We turn a drive through 90° at 1:1 twice in a robot's wrist, with four equal gears per robot, 1,200 a year. Measure from the apex where the two axes meet. The gear sits on a 17 mm shaft with a 2 × 2 × 6 key, centred at 25.5 mm and standing 0.8 mm proud. A bearing starts at 30 mm, its inner ring at least 19.9 mm across, with a shim of 0.2 to 0.8 mm in front of it that sets the mesh. Along the pitch cone, a smaller gear pair fills the space out to 12.8 mm, and a larger pair starts at 25.7 mm. Two of the four hubs turn inside the larger gears, the narrower of which is bored 26 mm. Torque peaks at 0.8 N m, speed at 3,400 rpm. The gear room holds EP grease, and nobody opens it for years.

The gear has to fit between two other pairs and last, so I use 16MnCr5, case-hardened. It is turned, its teeth are milled and the keyway broached; the bore is ground after hardening.

Twenty straight teeth of module 1.5 give a 30 mm pitch circle and a cone of 21.2 mm. With a 4 mm face the teeth lie from 17.2 to 21.2 mm, clear of both neighbours. The load at mid-face is 0.8 ÷ 0.0136 = 59 N, or roughly 30 MPa at the tooth's root, so straight teeth are enough.

The hub is 24 mm across, 1 mm clear all round in the narrower of the larger gears, and ends at 29.5 mm, which leaves room for a 0.5 mm shim in the middle of its range. The keyway is 1 mm deep and runs under a tooth, not a gap, because the rim is thinnest there: 2.8 mm between bore and tooth root at the inner end.

The part in build123d (millimetres):

```python
"""Middle mitre gear. The apex is the origin, and the gear lies below it, so 30 mm from the apex is z = -30."""

import math
from typing import NamedTuple
from build123d import *

def corners(x0, x1, y0, y1, *radius):
    return [(x0, y0, *radius), (x1, y0, *radius), (x1, y1, *radius), (x0, y1, *radius)]


class Mitre(NamedTuple):
    """Straight mitre gear; lengths are taken from the apex of its pitch cone. Its shim ends at back, on a bearing's inner ring."""
    teeth: int
    bore: float
    shaft_end: float
    hub: float
    back: float

    @property
    def key_at(self):
        return self.back - SHIM - 1 - SHAFT_KEY[1] / 2


SHAFT_KEY = (2, 6)
KEYWAY_DEPTH = 1
SHIM = 0.5
MITRE_MODULE, MITRE_FACE, MITRE_TIP, MITRE_ROOT, MITRE_BACKLASH, PRESSURE_ANGLE = 1.5, 4, 1.2, 1.5, 0.14, 20
SMALL = Mitre(12, 6, 7.5, 13, 16.5)
MIDDLE = Mitre(20, 17, SMALL.back, 24, 30)


def outline(points, plane=Plane.XY):
    """A face through (x, y) or (x, y, corner radius)."""
    stops = []
    for before, here, after in zip(points[-1:] + points[:-1], points, points[1:] + points[:1]):
        corner = Vector(*here[:2])
        if len(here) < 3:
            stops.append([corner])
            continue
        back, on = (Vector(*before[:2]) - corner).normalized(), (Vector(*after[:2]) - corner).normalized()
        half = math.radians(back.get_angle(on)) / 2
        run = here[2] / math.tan(half)
        stops.append([corner + back * run, corner + (back + on).normalized() * here[2] * (1 / math.sin(half) - 1), corner + on * run])
    edges = []
    for stop, following in zip(stops, stops[1:] + stops[:1]):
        edges += [Edge.make_three_point_arc(*stop)] if len(stop) > 1 else []
        edges += [Edge.make_line(stop[-1], following[0])] if (stop[-1] - following[0]).length > 1e-6 else []
    return Face(Wire(edges)).moved(plane.location)


def turned(profile, plane=Plane.XY):
    """A body of revolution about the plane's z, from (radius, z) or (radius, z, corner radius)."""
    return Solid.revolve(outline(profile, Plane.XZ), 360, Axis.Z).moved(plane.location)


def prism(points, plane, z0, z1):
    return Solid.extrude(outline(points, plane.offset(z0)), plane.z_dir * (z1 - z0))


def take(*solids):
    add(list(solids), mode=Mode.SUBTRACT)


def chamfered(points):
    """A turned profile from (radius, z) or (radius, z, chamfer)."""
    out = []
    for before, here, after in zip(points[-1:] + points[:-1], points, points[1:] + points[:1]):
        corner = Vector(*here[:2])
        out += [tuple(corner + (Vector(*other[:2]) - corner).normalized() * here[2])[:2] for other in (before, after)] if len(here) > 2 else [here]
    return out


def keyway(width, top, z0, z1, plane=Plane.XY):
    return prism(corners(0, top, -width / 2, width / 2), plane, z0, z1)


def shaft_keyway(bore):
    """Width, and height from the axis."""
    return SHAFT_KEY[0], bore / 2 + KEYWAY_DEPTH


def half_gap(pitch_radius, module, backlash, radius):
    """Half the angle of an involute tooth gap at a radius; inside the base circle the flanks are radial."""
    pressure = math.radians(PRESSURE_ANGLE)
    roll = math.acos(min(pitch_radius * math.cos(pressure) / radius, 1))
    return (math.pi * module / 2 + backlash) / (2 * pitch_radius) - (math.tan(pressure) - pressure) + math.tan(roll) - roll


def cone_distance(gear):
    return MITRE_MODULE * gear.teeth / math.sqrt(2)


def on_cone(gear, along, high, aside=0):
    """A point of a mitre gear: along its pitch cone from the apex, above it and beside the middle of a gap, the last two as at the heel."""
    k = along / cone_distance(gear)
    return Vector((along + k * high) / math.sqrt(2), k * aside, (k * high - along) / math.sqrt(2))


def mitre_flank(gear, high):
    """(high, aside) of a gap's flank on the back cone."""
    heel = cone_distance(gear)
    angle = half_gap(heel, MITRE_MODULE, MITRE_BACKLASH, heel + high)
    return (heel + high) * math.cos(angle) - heel, (heel + high) * math.sin(angle)


def mitre_rim(gear):
    """From the hub's back over the teeth to the foot of their toe."""
    heel = cone_distance(gear)
    rim = [on_cone(gear, along, high) for along, high in ((heel, -MITRE_ROOT - 0.6), (heel, MITRE_TIP), (heel - MITRE_FACE, MITRE_TIP), (heel - MITRE_FACE, -MITRE_ROOT - 0.3))]
    rim = [(round(p.X, 2), round(p.Z, 2)) for p in rim]
    return [(gear.hub / 2, SHIM - gear.back, 0.3), (gear.hub / 2, rim[0][1]), *rim]


def mitre_profile(gear):
    rim, r = mitre_rim(gear), gear.bore / 2
    return chamfered([(r, SHIM - gear.back, 0.3), *rim, (r, rim[-1][1])])


def mitre_gap(gear, along):
    root, pitch, tip = (mitre_flank(gear, high) for high in (-MITRE_ROOT, 0, MITRE_TIP + 0.3))
    root = (-MITRE_ROOT, root[1])
    left, right = ([on_cone(gear, along, high, side * aside) for high, aside in (root, pitch, tip)] for side in (1, -1))
    return Wire([Edge.make_three_point_arc(*left), Edge.make_line(left[2], right[2]), Edge.make_three_point_arc(*right[::-1]), Edge.make_line(right[0], left[0])])


def cut_teeth(gear):
    """A tooth stands over the keyway."""
    heel = cone_distance(gear)
    gap = Solid.make_loft([mitre_gap(gear, along) for along in (heel - MITRE_FACE - 0.3, heel + 0.3)], ruled=True)
    take(*(gap.moved(spot) for spot in PolarLocations(0, gear.teeth, 180 / gear.teeth)))


gear = MIDDLE

with BuildPart() as wheel:
    add(turned(mitre_profile(gear)))
    cut_teeth(gear)
    take(keyway(*shaft_keyway(gear.bore), -gear.back, 0))

result = wheel.part
```
